Design the first driven wheel of a servo's reduction, turning at up to 6,500 rpm in grease. A brass motor pinion with 7 teeth of module 0.3, profile shift +0.6, drives it at a centre distance of 6.45 mm and 36:7 reduction, with 5.4 N at the teeth. The wheel passes 27 mN m to a 9-tooth steel pinion on its own axis, whose shortened teeth measure 2.85 mm across and 2.25 mm at the root; a further 43.5:1 follows. With the wheel's lower face at z = 0, a bush lies 0.05 mm below it and a stop lug sweeps past at z = 1.15. A 4.6 mm shaft stands 8.0 mm from the axis. We need 10,000 a year.

With only 5.4 N at the teeth, steel isn't needed. A 0.9 mm face carries 5.4 / (0.9 × 0.3) = 20 MPa before the tooth-form factor, which 7075 aluminium takes easily at about a third of steel's mass. Hard anodising protects the flanks against wear at this speed.

The blank is turned from bar and hobbed with 36 teeth. A profile shift of −0.6 balances the pinion's +0.6, so the centre distance stays at 6.45 mm. The tip diameter of 11.04 mm passes the neighbouring shaft with 0.18 mm to spare, and the 0.9 mm width leaves 0.25 mm under the lug.

The centre hole is broached to the shape of the steel pinion's shortened teeth and grips them by 0.012 mm, so torque passes by form. The teeth are thinned by 0.065 mm. That costs little: with the pinion's share, the play is about 0.02° after the following 43.5:1.

CAD program (FreeCAD, mm):

```python
"""First wheel."""

import FreeCAD as App
import Part
from FreeCAD import Vector
from math import acos, cos, pi, radians, sin, tan


class Gear:
    def __init__(self, module, teeth, shift, addendum, backlash):
        self.module = module
        self.teeth = teeth
        self.shift = shift
        self.addendum = addendum
        self.backlash = backlash


PRESSURE_ANGLE = 20
WHEEL_1 = Gear(0.3, 36, -0.6, 1, 0.065)
PINION_1 = Gear(0.3, 9, 0.5, 0.85, 0.015)
BREAK = 0.1
WHEEL_1_WIDTH = 0.9
STUB_DEPTH, STUB_PRESS, STUB_ROOT_ROOM = 2, 0.012, 0.05  # a stub is 2 modules over its root diameter
UP = Vector(0, 0, 1)


def polar(r, angle):
    return Vector(r * cos(angle), r * sin(angle), 0)


def tip_d(gear):
    return gear.module * (gear.teeth + 2 * (gear.addendum + gear.shift))


def root_d(gear):
    return gear.module * (gear.teeth + 2 * (gear.shift - 1.25))


def stub_d(gear):
    return root_d(gear) + STUB_DEPTH * gear.module


def blank(gear, diameter, width):
    """A cylinder whose seam lies in a space between the teeth."""
    return Part.makeCylinder(diameter / 2, width).rotated(Vector(), UP, 180 / gear.teeth)


def tooth_gaps(gear, width):
    """The spaces between involute teeth; one tooth points along +x."""
    angle, pitch_d = radians(PRESSURE_ANGLE), gear.module * gear.teeth
    base, root, tip = pitch_d / 2 * cos(angle), root_d(gear) / 2, tip_d(gear) / 2 + 0.02
    thickness = gear.module * (pi / 2 + 2 * gear.shift * tan(angle)) - gear.backlash

    def half_gap(r):
        roll = acos(min(base / r, 1))
        return pi / gear.teeth - thickness / pitch_d - (tan(angle) - angle) + (tan(roll) - roll)

    foot = max(base, root)
    radii = [foot + (tip - foot) * k / 4 for k in range(5)]
    edges = []
    for side in (-1, 1):
        points = [polar(r, side * half_gap(r)) for r in radii]
        flank = Part.BSplineCurve()
        flank.interpolate(points)
        edges.append(flank.toShape())
        edges.append(Part.makeLine(points[-1], Vector(tip + gear.module, 0, 0)))
        if foot > root:
            edges.append(Part.makeLine(polar(root, side * half_gap(foot)), points[0]))
    edges.append(
        Part.Arc(polar(root, -half_gap(foot)), Vector(root, 0, 0), polar(root, half_gap(foot))).toShape()
    )
    gap = Part.Face(Part.Wire(Part.sortEdges(edges)[0])).extrude(UP * width)
    return [gap.rotated(Vector(), UP, (k + 0.5) * 360 / gear.teeth) for k in range(gear.teeth)]


def stub_socket(pinion, width):
    """The toothed hole of a wheel, which grips the shortened teeth of its pinion's stub."""
    full = Gear(pinion.module, pinion.teeth, pinion.shift, pinion.addendum, backlash=0)
    socket = blank(pinion, stub_d(pinion) - STUB_PRESS, width)
    socket = socket.cut(tooth_gaps(full, width))
    return socket.fuse(Part.makeCylinder((root_d(pinion) + STUB_ROOT_ROOM) / 2, width))


gear = WHEEL_1
width = WHEEL_1_WIDTH
mate = PINION_1

part = blank(gear, tip_d(gear), width)
part = part.makeChamfer(BREAK, [e for e in part.Edges if isinstance(e.Curve, Part.Circle)])
part = part.cut(tooth_gaps(gear, width))
part = part.cut(stub_socket(mate, width))

result = part
Part.show(result)
```
